This case holds a drone's camera core and gets rid of its 4 W. From the pitch axis at the camera's middle, +y rearward and z up, the core is 22 mm wide and lies between z = 16.8 and -16.6, with its flat back plate at y = 10. Behind its two small lenses it swells into round lobes of 5.55 mm radius about x = ±7.6, z = -11, and is 26.3 mm wide there. The front cover meets the case at y = -8.5, 34 mm wide from z = -18 to 18.5, with four M1.6 screws at x = ±13.8, z = 15 and 0.5. On the +x side a motor's hub, 9 mm across with flats 7.5 apart, reaches in to x = 13, and a lead comes through its middle. On the other side a 2.97 mm pin enters as far as x = -12. The case pitches from 93 degrees up to 138 down under a yoke whose top is 23.5 mm from the axis. Sixty a year, in rain.

Four watts in a closed box need a metal path out, so the case is milled from 6061-T6 and the core's back plate is bonded to its floor. The floor is 1.5 mm thick. Behind it seven slots, 3 mm wide and 7.5 deep, leave fins that stand upright when the camera looks level.

Square fin ends would reach 26.5 mm from the axis and strike the yoke. They are cut off at 45 degrees and stay within 22 mm.

The core's room is 22.4 mm wide beside the screws and the pitch axis, which leaves them side walls of 5.8 mm. Lower down it widens to 26.7 mm round the core's two lobes. The hub's socket is 4 mm deep with 0.05 mm of play a side, and its flats carry the torque. Socket, 5 mm lead hole and 3 mm pin bore are all cut from the motor's side in one set-up, so the axis is in line.

Rain would creep through a bare joint with the cover, whose land is 1.2 mm wide at the narrowest, and through the lead hole, which opens into the core's room. So the land gets a thin bead of neutral-cure silicone, inside the four screws, before the cover goes on. The lead hole is filled with the same round the lead, from the room's side. The filling stays out of the motor's hub, where the lead must twist as the camera pitches. Hub and pin are bonded in, which shuts their bores.

The part in build123d (millimetres):

```python
"""Camera back. The finned aluminium case; the core is bonded to its floor."""

from build123d import *

BEARING_683 = (3, 7, 3)
CAMERA_W = 34
CAMERA_TOP = 18.5
CAMERA_BOTTOM = -18
CAMERA_WALL = 1.5
CAMERA_CORNERS, CAMERA_NOTCH, CAMERA_MILL_R = (3.5, 9), 4.8, 3.2
LENSES = [(0, 6.5, 19), (-7.6, -11, 14), (7.6, -11, 14)]  # day camera, thermal camera, rangefinder: x, z, barrel
LENS_PLAY = 0.25
CAMERA_SPLIT = -8.5  # the joint with the cover, sealed with a bead of silicone inside the screws
CAMERA_FLOOR = 10
CAMERA_ROOM_W = 22.4
CAMERA_FIN_Y, CAMERA_SLOTS, CAMERA_SLOT_W, CAMERA_SLOT_PITCH = 19, 7, 3, 4.6  # the core's 4 W leave by these fins
CAMERA_SCREWS = [(sx * 13.8, z) for sx in (1, -1) for z in (15, 0.5)]
CAMERA_TAP = 3.2
YOKE_RIGHT = (18, 26)
PITCH_MOTOR = (23, 6, 2.3, 11, 0, 6)
SHAFT_WALL = 1
PITCH_HUB_D, PITCH_HUB_FLATS, PITCH_HUB_L, HUB_PLAY = 9, 7.5, 5, 0.05


def flatted(d, flats, play=0):
    """A round section with two flats, against turning."""
    with BuildSketch() as section:
        Circle(d / 2 + play)
        Rectangle(2 * d, flats + 2 * play, mode=Mode.INTERSECT)
    return section.sketch


def camera_outline():
    """The camera from the front, as x and z; it is notched between the two small lenses."""
    with BuildSketch() as outline:
        w, low = CAMERA_W / 2, CAMERA_BOTTOM
        Polygon((-w, low), (-CAMERA_NOTCH, low), (0, low + CAMERA_NOTCH), (CAMERA_NOTCH, low), (w, low), (w, CAMERA_TOP), (-w, CAMERA_TOP), align=None)
        for places, r in (([(w, CAMERA_TOP), (-w, CAMERA_TOP)], CAMERA_CORNERS[0]), ([(w, low), (-w, low)], CAMERA_CORNERS[1]),
                          ([(0, low + CAMERA_NOTCH), (CAMERA_NOTCH, low), (-CAMERA_NOTCH, low)], CAMERA_MILL_R)):
            fillet([outline.vertices().sort_by_distance(place)[0] for place in places], r)
    return outline.sketch


def camera_room(play=0):
    """The room for the core, as x and z; the thick sides take the screws and the pitch axis."""
    (_, z, d), top = LENSES[1], CAMERA_TOP - CAMERA_WALL - play
    with BuildSketch() as room:
        with Locations((0, top)):
            RectangleRounded(CAMERA_ROOM_W - 2 * play, top - z + CAMERA_WALL - play, CAMERA_MILL_R - play, align=(Align.CENTER, Align.MAX))
        with Locations(*[(x, z) for x, z, _ in LENSES[1:]]):
            Circle(d / 2 - CAMERA_WALL + LENS_PLAY - play)
    return room.sketch


CAMERA_BACK = CAMERA_FLOOR + CAMERA_WALL
HUB_SOCKET_L = CAMERA_W / 2 - YOKE_RIGHT[0] + PITCH_HUB_L
CAMERA_LEAD_HOLE = PITCH_MOTOR[5] - SHAFT_WALL  # filled with silicone round the lead

split_plane, fin = Plane.XZ.offset(-CAMERA_SPLIT), CAMERA_FIN_Y - CAMERA_BACK
with BuildPart() as case:
    extrude(split_plane * camera_outline(), amount=CAMERA_SPLIT - CAMERA_FIN_Y)
    with BuildSketch(Plane.YZ):
        for z, s in ((CAMERA_TOP, 1), (CAMERA_BOTTOM, -1)):
            Polygon(*[(CAMERA_BACK - 1, z + s), (CAMERA_FIN_Y + 1, z - s * (fin + 1)), (CAMERA_FIN_Y + 1, z + s)][::s], align=None)
    extrude(amount=CAMERA_W, both=True, mode=Mode.SUBTRACT)  # the fins' ends pass the yoke
    with BuildSketch(Plane.XZ.offset(-CAMERA_BACK)):
        with GridLocations(CAMERA_SLOT_PITCH, 0, CAMERA_SLOTS, 1):
            Rectangle(CAMERA_SLOT_W, 2 * CAMERA_W)
    extrude(amount=-fin, mode=Mode.SUBTRACT)
    extrude(split_plane * camera_room(), amount=CAMERA_SPLIT - CAMERA_FLOOR, mode=Mode.SUBTRACT)
    side = Plane((CAMERA_W / 2, 0, 0), (0, 0, 1), (1, 0, 0))
    extrude(side * flatted(PITCH_HUB_D, PITCH_HUB_FLATS, HUB_PLAY), amount=-HUB_SOCKET_L, mode=Mode.SUBTRACT)
    with Locations(side):
        Hole(CAMERA_LEAD_HOLE / 2, CAMERA_W / 2)
        Hole(BEARING_683[0] / 2, CAMERA_W)
    with Locations(*[Plane((x, CAMERA_SPLIT, z), z_dir=(0, -1, 0)) for x, z in CAMERA_SCREWS]):
        Hole(0.8, CAMERA_TAP)

result = case.part
```
